On the front of a pipetting robot, a fixed polycarbonate pane 4 mm thick carries the door's hinges, and this part clamps one upright edge of it from outside against a 4 mm steel tab with M4 threads. The pane has two 6 mm holes there, 159 mm apart and 8 mm from its edge; from the line of these holes, a hinge leaf begins 10 mm toward the pane's middle. Moving the door loads each edge with up to 1.6 N m of hinge friction, the user sees and wipes the part with 70% ethanol, and 300 a year are wanted.

The pane's holes are wide, and the 7.6 mm head of an M4 button screw would bear on a rim of only 0.8 mm round each. The door's pull, 1.6 N m over 159 mm or 10 N a screw, would work on those two rims every day. A strip along the edge spreads the clamping instead.

I cut it from 2 mm 5052 sheet by laser and anodise it, since it is in view and gets wiped with ethanol. With 2 mm here, a 10 mm screw passes strip, pane and tab and ends flush.

It is 17 mm wide: 8 mm outward from the holes, level with the pane's edge, and 9 mm inward, which leaves 1 mm to the hinge leaf. It runs 12 mm past each hole, 183 mm in all, with 3 mm corners. Its own holes are 4.5 mm, so the screws place the strip while the pane can still shift under it.

The model, in OpenSCAD:

```openscad
// Pane strip.

$fn = 96;

eps = 0.01;

SHEET = 2;
STRIP_Z = [496, 655];
PANE_STRIP = [-9, 8, 12];   // inner edge, outer edge, end beyond the hole

hole = 4.5;                 // clearance for M4
thick = SHEET;
radius = 3;

inner = PANE_STRIP[0];
outer = PANE_STRIP[1];
end = PANE_STRIP[2];
half = (STRIP_Z[1] - STRIP_Z[0]) / 2;

module panel(xs, ys, radius) {
    translate([xs[0] + radius, ys[0] + radius])
        offset(r = radius)
            square([xs[1] - xs[0] - 2 * radius, ys[1] - ys[0] - 2 * radius]);
}

module drill(d, depth) {
    translate([0, 0, -eps])
        cylinder(d = d, h = depth + 2 * eps);
}

difference() {
    linear_extrude(height = thick)
        panel([inner, outer], [-half - end, half + end], radius);

    for (y = [-half, half])
        translate([0, y, 0])
            drill(hole, thick);
}
```
